A drilling machine's last gear turns its spindle through a sleeve that stays in place while the spindle slides down by 200 mm; 40 sleeves are needed each year, for 265 N m. From the underside of the lower bearing, two ball bearings of 45 mm bore sit at 0 to 16 and 32 to 48 mm, with spacer rings between them, under a lock nut M45 x 1.5, the gear of 50 mm bore and 30 mm width hangs at -48 to -18 mm, and a 42 mm shaft seal at -105 to -95 mm keeps the gearbox's oil in. The spindle's spline, 6 x 26 x 32 mm, reaches from -219 to 56 mm when raised; the quill round it then ends at -109 mm, has a 55.4 mm bore there, and holds a lock nut up to -232 mm, and a cover closes the top at 61 mm.

The lowered spindle ends at -144 mm, far below the gear. The sleeve therefore hangs down to -204 mm inside the raised quill and has its spline only in the lowest 70 mm, where 60 mm of the spindle still reach. Above that it is bored to 33 mm, which frees the spindle and shortens the broaching.

I turn it from tempered 42CrMo4, broach the spline and nitride all but the thread, since spline and seal land both wear. The seats are ground.

The long 42 mm land runs in the seal and clears the quill's bore by 6.7 mm all round. It is the weakest tube between gear and spline: 16 x 265,000 x 42 / (π x (42⁴ - 33⁴)) = 29 MPa.

The gear is shrunk on with 0.05 mm of interference and keyed. It sits between a 58 mm collar and a circlip. The 14 mm key's seat leaves 3 mm of wall over the bore. A 54 mm shoulder and the lock nut clamp the bearings.

The part in FreeCAD (millimetres):

```python
"""Drive sleeve, upright as it hangs in the machine. z counts from the floor: the underside of the lower bearing is at z = 2044."""

import math
import FreeCAD as App
import Part
from FreeCAD import Vector

KEY = {12: (4, 4, 2.5, 1.8), 19: (6, 6, 3.5, 2.8), 20: (6, 6, 3.5, 2.8), 24: (8, 7, 4, 3.3), 25: (8, 7, 4, 3.3), 28: (8, 7, 4, 3.3), 30: (8, 7, 4, 3.3),
       40: (12, 8, 5, 3.3), 50: (14, 9, 5.5, 3.8)}  # DIN 6885 by shaft: width, height, depth in shaft, in hub
BEARING = {"6005": (25, 47, 12), "6009": (45, 75, 16), "7202": (15, 35, 11), "6204": (20, 47, 14), "6205": (25, 52, 15),
           "7008": (40, 68, 15), "32006": (30, 55, 17), "32009": (45, 75, 20), "32907": (35, 55, 14)}
K5 = 0.01
SHRUNK = 0.05
CIRCLIP = {25: (23.9, 1.3, 1.2), 30: (28.6, 1.6, 1.5), 40: (37.5, 1.85, 1.75), 45: (42.5, 1.85, 1.75), 50: (47, 2.15, 2)}  # DIN 471 by shaft: groove's diameter and width, thickness
FINE = 1.5  # pitch of the lock nut's thread
SPLINE = (26, 32, 6)
SPLINE_GRIP = 70
SLEEVE_SEAL = (42, 80, 10)
BULL_Z = (1996, 2026)
SLEEVE_Z = (1840, 2103)
SLEEVE_BEARING_Z = (2044, 2076)


def extent(span):
    return span[1] - span[0]


def mid(span):
    return sum(span) / 2


BULL_KEY = (50, mid(BULL_Z), 25)


def boss(d, zs):
    """A cylinder along z."""
    return Part.makeCylinder(d / 2, extent(zs), Vector(0, 0, zs[0]))


def turned(*profile):
    """A closed profile of (diameter, z), revolved about z."""
    points = [Vector(d / 2, 0, z) for d, z in profile]
    section = Part.Face(Part.makePolygon(points + points[:1]))
    return section.revolve(Vector(0, 0, 0), Vector(0, 0, 1), 360)


def stepped(start, *steps, lead=0.5):
    """A shaft from z = start through steps of (diameter, to z), with a lead-in at both ends."""
    profile, z = [], start
    for d, to in steps:
        profile += [(d, z), (d, to)]
        z = to
    first, last = steps[0][0], steps[-1][0]
    return turned((first - 2 * lead, start), (first, start + lead), *profile[1:-1], (last, z - lead), (last - 2 * lead, z), (0, z), (0, start))


def groove(ds, zs):
    """A turned groove or recess between two diameters."""
    return turned((ds[0], min(zs)), (ds[1], min(zs)), (ds[1], max(zs)), (ds[0], max(zs)))


def circlip_groove(d, z, way=1):
    """The groove for a circlip that bears on a face at z and lies above it, or below."""
    root, wide, _ = CIRCLIP[d]
    return groove((root, d + 1), (z, z + way * wide))


def thread_relief(d, pitch, z, way):
    """The groove in which an outside thread ends; it runs from z upward or, with way -1, downward."""
    return groove((math.floor(2 * d - 3 * pitch) / 2, d + 0.5), (z, z + way * math.ceil(2 * pitch)))


def key_seat(d, z, length):
    """The closed seat of a parallel key in a shaft, on its +x side."""
    width, height, deep, _ = KEY[d]
    x, r, h = d / 2 - deep, width / 2, (length - width) / 2
    slot = Part.Wire([
        Part.LineSegment(Vector(x, r, z - h), Vector(x, r, z + h)).toShape(),
        Part.Arc(Vector(x, r, z + h), Vector(x, 0, z + h + r), Vector(x, -r, z + h)).toShape(),
        Part.LineSegment(Vector(x, -r, z + h), Vector(x, -r, z - h)).toShape(),
        Part.Arc(Vector(x, -r, z - h), Vector(x, 0, z - h - r), Vector(x, r, z - h)).toShape(),
    ])
    return Part.Face(slot).extrude(Vector(height, 0, 0))


def spline(sizes, zs, turn=0):
    minor, major, width = sizes

    def at(d, angle):
        a = math.radians(angle)
        return Vector(d / 2 * math.cos(a), d / 2 * math.sin(a), zs[0])

    inner = math.degrees(math.asin(width / minor))  # half the angle of a slot at each diameter
    outer = math.degrees(math.asin(width / major))
    edges = []
    for i in range(6):
        a = turn + 60 * i
        edges += [
            Part.LineSegment(at(minor, a - inner), at(major, a - outer)).toShape(),
            Part.Arc(at(major, a - outer), at(major, a), at(major, a + outer)).toShape(),
            Part.LineSegment(at(major, a + outer), at(minor, a + inner)).toShape(),
            Part.Arc(at(minor, a + inner), at(minor, a + 30), at(minor, a + 60 - inner)).toShape(),
        ]
    return Part.Face(Part.Wire(edges)).extrude(Vector(0, 0, extent(zs)))


SLEEVE_THREAD_Z = (SLEEVE_BEARING_Z[1] + BEARING["6009"][2] - 1, SLEEVE_Z[1])

# the seal's land; shaft seats 6009, then M45 x 1.5
sleeve = stepped(SLEEVE_Z[0], (SLEEVE_SEAL[0], BULL_Z[0] - 6), (BULL_KEY[0] + SHRUNK, BULL_Z[1]), (58, BULL_Z[1] + 8), (54, SLEEVE_BEARING_Z[0]),
                 (45 + K5, SLEEVE_THREAD_Z[0]), (45, SLEEVE_Z[1]), lead=1)
sleeve = sleeve.cut(thread_relief(45, FINE, SLEEVE_THREAD_Z[0], -1))
sleeve = sleeve.cut(circlip_groove(BULL_KEY[0], BULL_Z[0], -1))
sleeve = sleeve.cut(spline(SPLINE, SLEEVE_Z, turn=90))
sleeve = sleeve.cut(boss(SPLINE[1] + 1, (SLEEVE_Z[0] + SPLINE_GRIP, SLEEVE_Z[1])))
sleeve = sleeve.cut(key_seat(*BULL_KEY))

result = sleeve
Part.show(result)
```
